- Closes a toy's wheel gearbox and carries the outer ends of its shafts.
- Datum: axle centre at the motor's mounting face; x toward the motor, z toward the wheel.
- The gearbox tub ends at z = 13. Its outline runs from x = −12.5 to 66.8 and y = ±12.5, with round ends. Screw bosses, 4.6 mm across for 2.2 mm screws, stand at x = 33.75, y = ±12.
- Steel axle, 3 mm, up to 273 rpm. The wheel's inner face is at z = 15, its load of 3.8 N at z = 19.5. The axle's other bore is at z = 0.8. The wheel, 40 mm across its tyre, is driven with 0.021 N m, or 0.108 N m with the motor stalled, through a gear on the axle, 19.5 mm in pitch diameter, at z = 11.5.
- Steel pins, 2 mm, at x = 13.5, 27 and 40.5, end at z = 13.6, 13 and 13. The gears on them end at z = 12.8, 10.0 and 7.2 and must not wander along the pins.
- Greased, indoors.
- 200,000 a year.

Only 2 mm lie between tub and wheel, so the lid is a flat plate, 1.6 mm thick, which leaves 0.4 mm to the wheel. It is moulded in nylon 6, which can act as the bearing itself.

The overhung wheel loads the axle's bore with 3.8 × (19.5 − 0.8)/(13.8 − 0.8) = 5.5 N. The gear's teeth add 0.021/(0.00975 × cos 20°) × (11.5 − 0.8)/(13.8 − 0.8) = 1.9 N, and the tyre's push 0.021/0.02 × (19.5 − 0.8)/(13.8 − 0.8) = 1.5 N. Even if all three pulled one way, their 8.9 N over 3 × 1.6 mm would be 1.9 MPa at 0.04 m/s, which greased nylon stands. With the motor stalled, teeth and push grow by 0.108/0.021 to 9.7 and 7.8 N, and all three together to 23 N or 4.8 MPa; but the axle then stands still, and even moist nylon 6 yields only at some 40 MPa. The bore is 3.15 mm.

Two of the gears end well below the lid. Posts, 4.4 mm across, reach down to z = 10.1 and 7.3, so each gear has 0.1 mm to its post. The posts also hold the pins along their length. The first gear ends 0.2 mm under the plate and needs no post; its pin enters a blind hole by 0.6 mm.

The screws stand at the edge of the outline, so round pads, 5 mm across, widen the plate there.

The part in build123d (millimetres):

```python
"""Wheel gear lid."""

import math
from build123d import *

THIN = 1.6  # gear cases and ribs
DRAFT = 0.7  # the plate's edge and the posts; the bores are straight
SCREWS = {2.6: (2.0, 2.9, 5.4, 5.6), 2.2: (1.7, 2.4, 4.6, 4.7)}
MODULE = 0.5
PINION = 15
GEAR = 39
MESH = MODULE * (PINION + GEAR) / 2
GEAR_LONG = 5.2
FIRST_LEVEL = 2
LEVEL_STEP = 2.8
CASE_DEEP, CASE_R = 13, 12.5
GEAR_PIN, PIN_FEET = 12, (1.6, 1, 1)  # the pins' length, and the floors of their blind holes
CASE_SCREWS = [(2.5 * MESH, -12), (2.5 * MESH, 12)]
AXLE_D = 3


def tan(degrees):
    return math.tan(math.radians(degrees))


UP, DOWN, AHEAD, BEHIND, RIGHT, LEFT = map(Vector, [(0, 0, 1), (0, 0, -1), (0, 1, 0), (0, -1, 0), (1, 0, 0), (-1, 0, 0)])
WHEEL_AXES = [Vector(k * MESH, 0) for k in range(5)]  # axle, three compound gears, motor


def peg(tip, way, d, length, draft=DRAFT):
    """A round boss or core, d across at its tip, that points along way and widens toward its root."""
    return Solid.make_cone(d / 2 + length * tan(draft), d / 2, length, Plane(Vector(tip) - way * length, z_dir=way))


def rod(start, way, d, length):
    return Solid.make_cylinder(d / 2, length, Plane(Vector(start), z_dir=way))


def outline(corners, inset=0):
    """A closed line through corners (x, y, radius), moved inward by inset."""
    points = [Vector(corner[0], corner[1]) for corner in corners]
    sense = math.copysign(1, sum(a.cross(b).Z for a, b in zip(points, points[1:] + points[:1])))
    ends, arcs = [], []
    for k, corner in enumerate(corners):
        a, b = (points[k] - points[k - 1]).normalized(), (points[(k + 1) % len(points)] - points[k]).normalized()
        turn = math.atan2(a.cross(b).Z, a.dot(b))
        point = points[k] + UP.cross(a + b) * (sense * inset / (1 + a.dot(b)))
        radius = max(corner[2] - inset * sense * math.copysign(1, turn), 0.3) if any(corner[2:]) else 0
        reach = radius * math.tan(abs(turn) / 2)
        ends.append((point - a * reach, point + b * reach))
        arcs.append([Edge.make_three_point_arc(ends[-1][0], point + (b - a).normalized() * radius * (1 / math.cos(turn / 2) - 1), ends[-1][1])] if radius else [])
    return Wire([edge for k, arc in enumerate(arcs) for edge in (Edge.make_line(ends[k - 1][1], ends[k][0]), *arc)])


def drawn(corners, plane, start, end, inset=0, draft=DRAFT):
    """An outline extruded from one level over a plane to another, narrowing by its draft."""
    if not draft:
        return Solid.extrude(plane.offset(start) * Face(outline(corners, inset)), plane.z_dir * (end - start))
    return Solid.make_loft([plane.offset(start) * outline(corners, inset), plane.offset(end) * outline(corners, inset + abs(end - start) * tan(draft))], ruled=True)


def gear_level(k):
    return FIRST_LEVEL + k * LEVEL_STEP


def wheel_case_plan():
    return [(-CASE_R, -CASE_R, CASE_R - 0.2), (4 * MESH + CASE_R + 0.3, -CASE_R, 9), (4 * MESH + CASE_R + 0.3, CASE_R, 9), (-CASE_R, CASE_R, CASE_R - 0.2)]


plan = wheel_case_plan()
axes = WHEEL_AXES
screws = CASE_SCREWS
bore = AXLE_D + 0.15
extra = 0

deep = CASE_DEEP + extra
with BuildPart() as lid:
    add(drawn(plan, Plane.XY, deep, deep + THIN))
    add([rod((x, y, deep), UP, SCREWS[2.2][2] + 0.4, THIN) for x, y in screws])
    add([peg(axis + UP * (gear_level(k) + GEAR_LONG + 0.1), DOWN, 4.4, deep - gear_level(k) - GEAR_LONG + 0.5) for k, axis in enumerate((axes[3], axes[2]))])
    add([rod(axis, UP, 2.06, foot + GEAR_PIN + extra + 0.05) for axis, foot in zip(axes[1:4], PIN_FEET)] + [rod((x, y, 0), UP, SCREWS[2.2][1], 20) for x, y in screws] + [rod(axes[0], UP, bore, 20)], mode=Mode.SUBTRACT)

result = lid.part
```
